- Protect the nose of a 750 g quadcopter's deck, and serve as its front landing foot.
- Datum: deck centre, nose toward -y, mm. The deck is 3 mm thick. Its nose outline, with R1.5 corners, runs (0, -78), (±9, -75.5), (±13.2, -76.5), (±15.8, -74), (±15.8, -69.5), (±15, -66.5).
- Two standoff screws come up at (±12.5, -72). Each has a shoulder 5 mm across and 0.8 mm high that seats on the deck, then a head 7 mm across and 1.3 mm high.
- Other screw heads stand 1.65 mm below the deck and must not touch the ground.
- A rear foot holds the deck's tail 2.5 mm off the ground.
- A window in the deck stays open. Its outline, also with R1.5 corners, runs (0, -73.2), (±7.5, -70.3), (±7.5, -64.5), (0, -60).
- Nothing may rise above the deck's top face.
- Hard ground, grass and grit; 3,000 a year.

Landings and knocks call for a tough, soft material, so this is TPU, moulded in two halves without slides.

The shape is a tray. A 2.5 mm floor lies under the deck and holds the other screw heads 0.85 mm off flat ground. A rim about 1.2 mm thick follows the nose and stops level with the deck's top. The tray ends at y = -67.4, just behind the screws.

The existing screws hold it. Each passes a 5.2 mm hole, and its head sits in a 7.2 mm counterbore, 1.6 mm deep, so the metal stays 0.4 mm inside the sole. The web under the head is 0.9 mm thick against a 0.8 mm shoulder. It is nipped by 0.1 mm, while the shoulder carries the screw's tension into the deck.

An opening, slightly larger than the deck's window, keeps that clear.

The model, in build123d:

```python
"""Front bumper. z = 0 is the top face of the deck, which is the frame's bottom plate."""

from build123d import *

DRAFT = 1
SOFT_R = 0.6
BOTTOM_T = 3
BUMPER_FLOOR = 2.5
NOSE_POST = (12.5, -72)
CORNER_R = 1.5
NOSE_EDGE = [(0, -78), (9, -75.5), (13.2, -76.5), (15.8, -74), (15.8, -69.5), (15, -66.5)]
WAIST_EDGE = [(15, -43.5), (26, -39), (26, -28), (22, -23.5), (18.5, -21), (18.5, -13), (15.3, -10), (15.3, 10), (18.5, 13),
              (18.5, 20.5), (23.4, 21.8), (27, 25.7), (27, 34), (21, 41.5), (14, 44.5)]
TAIL_EDGE = [(14, 70), (14, 80), (12, 82), (8.5, 82), (4.5, 77.8), (0, 76.5)]
NOSE_WINDOW = [(0, -73.2), (7.5, -70.3), (7.5, -64.5), (0, -60)]
SOFT_WALL = 1.2
FRONT_BUMPER_END = -67.4
STEP_D, STEP_H = 5, 0.8  # the bumper screws' shoulder, which bears on the bottom plate
STEP_HEAD_D = 7
BUMPER_WEB = STEP_H + 0.1  # nipped under the head
BUMPER_PLAY = 0.2


def mirrored(points):
    return [(-x, y) for x, y in reversed(points)]


def whole(half):
    """The closed outline of which half is the left side."""
    return half + [p for p in mirrored(half) if p[0]]


def pairs(*stations):
    return [(side * x, y) for x, y in stations for side in (1, -1)]


def outline(points, radius=0, grow=0):
    """A polygon with round corners, grown evenly all round."""
    turn = sum(a[0] * b[1] - a[1] * b[0] for a, b in zip(points, points[1:] + points[:1]))
    points = points if turn > 0 else points[::-1]
    corners = []
    for a, b, c in zip(points[-1:] + points, points, points[1:] + points[:1]):
        u, v = (Vector(b) - Vector(a)).normalized(), (Vector(c) - Vector(b)).normalized()
        if u.cross(v).length > 1e-6:
            corners.append(Vector(b) + (u + v).cross(Vector(0, 0, 1)) * (grow / (1 + u.dot(v))))
    with BuildSketch() as sketch:
        Polygon(*corners, align=None)
        if radius:
            fillet(sketch.vertices(), radius)
    return sketch.sketch


BOTTOM_EDGE = whole(NOSE_EDGE + WAIST_EDGE + TAIL_EDGE)
edge = NOSE_EDGE + WAIST_EDGE[:1]
end = FRONT_BUMPER_END
post = NOSE_POST

with BuildPart() as tray:
    extrude(outline(whole(edge), CORNER_R, SOFT_WALL), BOTTOM_T + BUMPER_FLOOR, dir=(0, 0, -1), taper=DRAFT)
    split(bisect_by=Plane((0, end, 0), z_dir=(0, end, 0)))
    extrude(outline(BOTTOM_EDGE, CORNER_R), BOTTOM_T, dir=(0, 0, -1), mode=Mode.SUBTRACT)
    extrude(outline(whole(NOSE_WINDOW), CORNER_R, SOFT_R), BOTTOM_T + BUMPER_FLOOR, dir=(0, 0, -1), mode=Mode.SUBTRACT)
    with Locations(*[Location((x, y, -BOTTOM_T - BUMPER_FLOOR), (180, 0, 0)) for x, y in pairs(post)]):
        CounterBoreHole((STEP_D + BUMPER_PLAY) / 2, (STEP_HEAD_D + BUMPER_PLAY) / 2, BUMPER_FLOOR - BUMPER_WEB)

result = tray.part
```
